- Carries one finger of a prosthetic hand and its screw drive. Origin on the screw's axis at the frame's underside; y to the back, z to the finger.
- Screw M4: hangs by its head in a thrust bearing (4 × 9 × 4) standing at z = 33.8, guided by a bush (5.5 outside, 3 long) below it and a bearing 3 × 7 × 3 at z = 1.3.
- Nut, 7 mm across, centre travelling from z = 11.3 to 24.9. Links beside it, x = ±4.8 to 5.8, hang down to z = 1.
- Motor: axis y = -10, face at z = 5.5, boss 4, two M1.6 screws 9 apart. Its gear and the screw's turn under the foot, z = -3.5 to -0.5.
- Finger: 15 wide, 3 mm pin at y, z = -4, 50.8; fixed 2.5 mm pin at -8.1, 47.9; a 2.5 mm pin enters sideways at 2.8, 44.
- Chassis: face y = 10, the floor of a slot 13 wide and 0.8 deep that sets the frame's fan; M2.5 screws at z = 10 and 25. The chassis ends below the ears.
- Neighbours: 20.6 pitch at the knuckle, fanned 2.5°.
- Thrust 250 N. 480 a year.

The screw's 250 N pulls down on the thrust bearing while the finger pulls up on its pin. One piece closes that loop, so neither chassis nor screws feel it. It is milled from 7075 and anodised.

The lug under the thrust bearing is 3 mm thick and 9.2 mm wide. At its root, 3.7 mm from the screw, 250 × 3.7 / (9.2 × 3² / 6) = 67 MPa. A 1.5 mm cutter radius eases that corner.

The spine's flat lies 3.7 mm behind the axis. The nut slides along it with 0.2 mm to spare and can't turn.

Two ears, each 2 mm thick, hold the finger with 0.3 mm a side. Over them the frame is 19.6 mm wide; at their foot the fan leaves 19.9.

The foot narrows to 9.2 mm beside the screw, where the links pass. A 2 mm groove under it sinks the motor's screw heads clear of the gears. The bearing seat is 4.5 mm deep, so the outer ring stops 0.2 mm short of its floor.

The model, in FreeCAD:

```python
"""Finger frame. The drive frame of a finger, with the two ears of its knuckle."""

import math
import FreeCAD as App
import Part
from FreeCAD import Vector

CLEAR = {1.6: 1.8, 2: 2.4, 2.5: 2.9, 3: 3.4}  # clearance holes, ISO 273
LEAD_IN = 0.3
GAP = 0.3  # between the finger and each ear
PRESS = 0.02  # a pressed dowel's bore is reamed so much under size; only in metal: in resin, dowels are bonded


def polar(r, angle):
    return r * math.cos(math.radians(angle)), r * math.sin(math.radians(angle))


def plus(a, b):
    return tuple(p + q for p, q in zip(a, b))


MODULE = 0.4
MOTOR_TEETH = 28
SCREW_TEETH = 22
MOTOR_Y = -MODULE * (MOTOR_TEETH + SCREW_TEETH) / 2
BEARING_SEAT = 7.03
BEARING_DEPTH = 4.5
SCREW_BUSH = 5.5
FOOT_H, FOOT_W, FOOT_FRONT, FOOT_WAIST = 5.5, 12.8, -16, -4.4
HEAD_GROOVE = 6.2, 2  # across the foot's underside, for the motor screws' heads
SPINE_W, SPINE_Y = 9.2, 3.7
LUG_Z, LUG_T, LUG_FRONT = 30.8, 3, -4.6
FRAME_H = LUG_Z + LUG_T
MILL_R = 1.5
MOTOR_PILOT = 4.1
MOTOR_HOLES = 9
FINGER_W = 15
EAR_W = 19.6
EAR_R = 8.5
FIRST_L = 37
KNUCKLE_PIN = 3
LINK_PIN = 2.5
CRANK = (9.6, -45)
ANCHOR = (5, 215)
COUPLER_ARM = (5.2, -55)
DRIVE_AT = 4, -50.8  # the drive's origin, from the knuckle
KNUCKLE = -DRIVE_AT[0], -DRIVE_AT[1]
FRAME_BACK, BRIDGE_Y, BRIDGE_Z, FRAME_SCREWS = 10, 6.2, (29.5, 39.8), (10, 25)
HEEL = polar(*CRANK)
COUPLER_ENDS = polar(*ANCHOR), plus((0, FIRST_L), polar(*COUPLER_ARM))
EAR_HOLES = (KNUCKLE, KNUCKLE_PIN - PRESS), (plus(KNUCKLE, COUPLER_ENDS[0]), LINK_PIN - PRESS), (plus(KNUCKLE, HEEL), 3)  # the last lets the heel pin in


def outline(*corners):
    """A polygon whose corners (a, b) or (a, b, r) are rounded by r."""
    points = [Vector(c[0], c[1], 0) for c in corners]
    bends = []  # where each corner begins, its middle and where it ends
    for i, c in enumerate(corners):
        p = points[i]
        if len(c) == 2:
            bends.append((p, p, p))
            continue
        r = c[2]
        u = (points[i - 1] - p).normalize()
        v = (points[(i + 1) % len(points)] - p).normalize()
        half = u.getAngle(v) / 2
        setback = r / math.tan(half)
        middle = p + (u + v).normalize() * (r / math.sin(half) - r)
        bends.append((p + u * setback, middle, p + v * setback))
    edges = []
    for i, (start, middle, end) in enumerate(bends):
        edges.append(Part.LineSegment(bends[i - 1][2], start).toShape())
        if len(corners[i]) > 2:
            edges.append(Part.Arc(start, middle, end).toShape())
    return Part.Face(Part.Wire(edges))


def span(a0, a1, b0, b1):
    return outline((a0, b0), (a1, b0), (a1, b1), (a0, b1))


def across(face, x0, x1):
    """A side view (y, z) drawn out from x0 to x1."""
    prism = face.extrude(Vector(0, 0, abs(x1 - x0)))
    prism.Placement = App.Placement(Vector(min(x0, x1), 0, 0), App.Rotation(Vector(1, 1, 1), 120))
    return prism


def upright(face, z0, z1):
    """A plan (x, y) drawn out from z0 to z1."""
    return face.translated(Vector(0, 0, z0)).extrude(Vector(0, 0, z1 - z0))


def bore(at, way, d, depth):
    """A hole's tool with a 90 degree lead-in; way points into the material."""
    r = d / 2 + LEAD_IN
    return Part.makeCylinder(d / 2, depth, at, way).fuse(Part.makeCone(r, 0, r, at, way))


def drive_frame(back):
    """Foot, spine and top lug, with the seats of bearing, bush and motor."""
    foot = outline((FOOT_FRONT, 0), (MOTOR_Y - HEAD_GROOVE[0] / 2, 0), (MOTOR_Y - HEAD_GROOVE[0] / 2, HEAD_GROOVE[1], MILL_R), (MOTOR_Y + HEAD_GROOVE[0] / 2, HEAD_GROOVE[1], MILL_R),
                   (MOTOR_Y + HEAD_GROOVE[0] / 2, 0), (back, 0), (back, FOOT_H), (FOOT_FRONT, FOOT_H))
    spine = outline((0, FOOT_H), (0, 1), (back, 1), (back, FRAME_H), (LUG_FRONT, FRAME_H), (LUG_FRONT, LUG_Z), (SPINE_Y, LUG_Z, MILL_R), (SPINE_Y, FOOT_H, MILL_R))
    frame = across(foot, -FOOT_W / 2, FOOT_W / 2)
    frame = frame.fuse(across(spine, -SPINE_W / 2, SPINE_W / 2)).removeSplitter()
    frame = frame.cut(bore(Vector(0, 0, FRAME_H), Vector(0, 0, -1), SCREW_BUSH, FRAME_H + 1))
    frame = frame.cut(bore(Vector(0, 0, 0), Vector(0, 0, 1), BEARING_SEAT, BEARING_DEPTH))
    for x, d in (0, MOTOR_PILOT), (-MOTOR_HOLES / 2, CLEAR[1.6]), (MOTOR_HOLES / 2, CLEAR[1.6]):
        frame = frame.cut(Part.makeCylinder(d / 2, FOOT_H + 2, Vector(x, MOTOR_Y, -1)))
    return frame


ear_foot = plus(KNUCKLE, polar(EAR_R, 225))
ear_top = plus(KNUCKLE, polar(EAR_R, 124))
ear_back = plus(KNUCKLE, polar(EAR_R, 23))
sides = Part.makePolygon([Vector(*p, 0) for p in (ear_foot, (ear_foot[0] + ear_foot[1] - FRAME_H, FRAME_H), (FRAME_BACK, FRAME_H), (FRAME_BACK, BRIDGE_Z[1]), ear_back)])
crown = Part.Arc(Vector(*ear_back, 0), Vector(*ear_top, 0), Vector(*ear_foot, 0)).toShape()
ear = Part.Face(Part.Wire(sides.Edges + [crown]))

frame = across(ear, -EAR_W / 2, EAR_W / 2)
slot = FINGER_W / 2 + GAP
frame = frame.cut(upright(outline((-slot, -20), (slot, -20), (slot, BRIDGE_Y, 3), (-slot, BRIDGE_Y, 3)), FRAME_H, 60))
frame = frame.cut(upright(span(-slot, slot, 0, 20), BRIDGE_Z[1], 60))
frame = frame.fuse(drive_frame(FRAME_BACK)).removeSplitter()
for side in (-1, 1):
    frame = frame.fuse(across(span(BRIDGE_Y, FRAME_BACK, BRIDGE_Z[0], FRAME_H), side * SPINE_W / 2, side * FOOT_W / 2)).removeSplitter()
    frame = frame.cut(across(span(FOOT_WAIST, SPINE_Y, 0, FOOT_H), side * SPINE_W / 2, side * FOOT_W / 2))  # the links' tails pass here
for at, d in EAR_HOLES:
    frame = frame.cut(bore(Vector(EAR_W / 2, *at), Vector(-1, 0, 0), d, EAR_W + 1))
for z in FRAME_SCREWS:
    frame = frame.cut(Part.makeCylinder(2.5 / 2, FRAME_BACK - SPINE_Y, Vector(0, FRAME_BACK, z), Vector(0, -1, 0)))

result = frame.removeSplitter()
Part.show(result)
```
